Two plate trays of a benchtop microplate reader each need a door that keeps out stray light: 300 a year. The tray pushes it open and a spring shuts it.

Measure from the axis of its 3 mm pin, held between cheeks 114.8 mm apart. The doorway is 106 mm wide, from 4 to 36 mm up. Felt borders it, 4 mm wide (3 mm on top), its face 4 mm inside the axis. Another frame begins 40.5 mm up. The tray's underside passes 5 mm up. A lip 5.6 mm outside the axis, its top 1 mm up, must stop the open door level.

The spring's coil round the pin is 4.6 mm across. Its 0.6 mm leg rises 12 mm, 2 mm inside the axis and 9.8 mm to the right of mid-doorway, seen from outside. Fully open, it pushes back with 0.42 N at the top edge. Users also open the door by fingernail. Expect 40 °C and 70% ethanol.

Light must stay out, yet a coil occupies the place where the door would meet the lower felt. So the 3 mm leaf stops 3 mm above the axis, and a lap only 1.4 mm thick continues down over the felt, 0.3 mm clear of the coil.

I chose printed PA12, in black because white PA12 this thin lets light through: 300 a year is few for a mould, and leaf, knuckles and spring seat come out as one piece. The leaf is 114 mm wide, which leaves 0.4 mm at each cheek, and reaches 39 mm up to cover the upper felt.

Two knuckles, 7 mm across and 12 mm long, turn on the pin with a 3.3 mm bore. They sit at the ends, so the middle is free for the spring. A groove 2 mm wide and 1.3 mm deep seats its leg.

Pressed fully open, the outer face lies on the lip and the inner face is 1 mm under the tray. Let go, the spring lifts the top edge by that 1 mm, about 1.5°, and it rubs lightly on the tray's underside. A ridge along the top stands out 2 mm for a fingernail.

CAD program (build123d, mm):

```python
"""Plate door."""

from build123d import *

CUT = Mode.SUBTRACT
X, Y, Z = (1, 0, 0), (0, 1, 0), (0, 0, 1)
DOOR_H = (39, 39, 70)
DOOR_W = 114
DOOR_WIRE = 0.6
DOOR_COIL = 2
DOOR_TURNS = 14
DOOR_PITCH = 0.7


def sketch_plane(axis, at):
    return {X: Plane.YZ.offset(at), Y: Plane.XZ.offset(-at), Z: Plane.XY.offset(at)}[axis]


def slabs(axis, a, b, places, w, h, r=0, mode=Mode.ADD):
    """Extrudes a rectangle at each place."""
    with BuildSketch(sketch_plane(axis, a)) as face:
        with Locations(*places):
            RectangleRounded(w, h, r) if r else Rectangle(w, h)
    extrude(face.sketch, b - a, dir=axis, mode=mode)


def rounds(axis, a, b, places, d, mode=Mode.ADD):
    """Extrudes a circle at each place."""
    with BuildSketch(sketch_plane(axis, a)) as face:
        with Locations(*places):
            Circle(d / 2)
    extrude(face.sketch, b - a, dir=axis, mode=mode)


def holes(axis, a, b, places, d):
    rounds(axis, a, b, places, d, CUT)


def block(x, y, z, mode=Mode.ADD, r=0):
    """A box between limits; r rounds its upright and top edges."""
    box = Solid.make_box(x[1] - x[0], y[1] - y[0], z[1] - z[0], Plane((x[0], y[0], z[0])))
    add(box.fillet(r, box.edges().sort_by(Axis.Z)[4:]) if r else box, mode=mode)


O = [(0, 0)]
height = DOOR_H[0]

half = DOOR_W / 2
with BuildPart() as leaf:
    slabs(X, -4, -1, [(0, (height + 3) / 2)], DOOR_W, height - 3, 2)
    block((-4, -2.6), (-half, half), (0, 5))  # laps the sill
    for y in (-half, half - 12):
        rounds(Y, y, y + 12, O, 7)
        block((-4, -1), (y, y + 12), (0, 6))
    holes(Y, -half, half, O, 3.3)
    block((-DOOR_COIL - DOOR_WIRE / 2, -1), (DOOR_TURNS * DOOR_PITCH - 1, DOOR_TURNS * DOOR_PITCH + 1), (3, 15), CUT)  # seats the spring's leg
    block((-1, 1), (-20, 20), (height - 3, height))  # for a fingernail

result = leaf.part
```
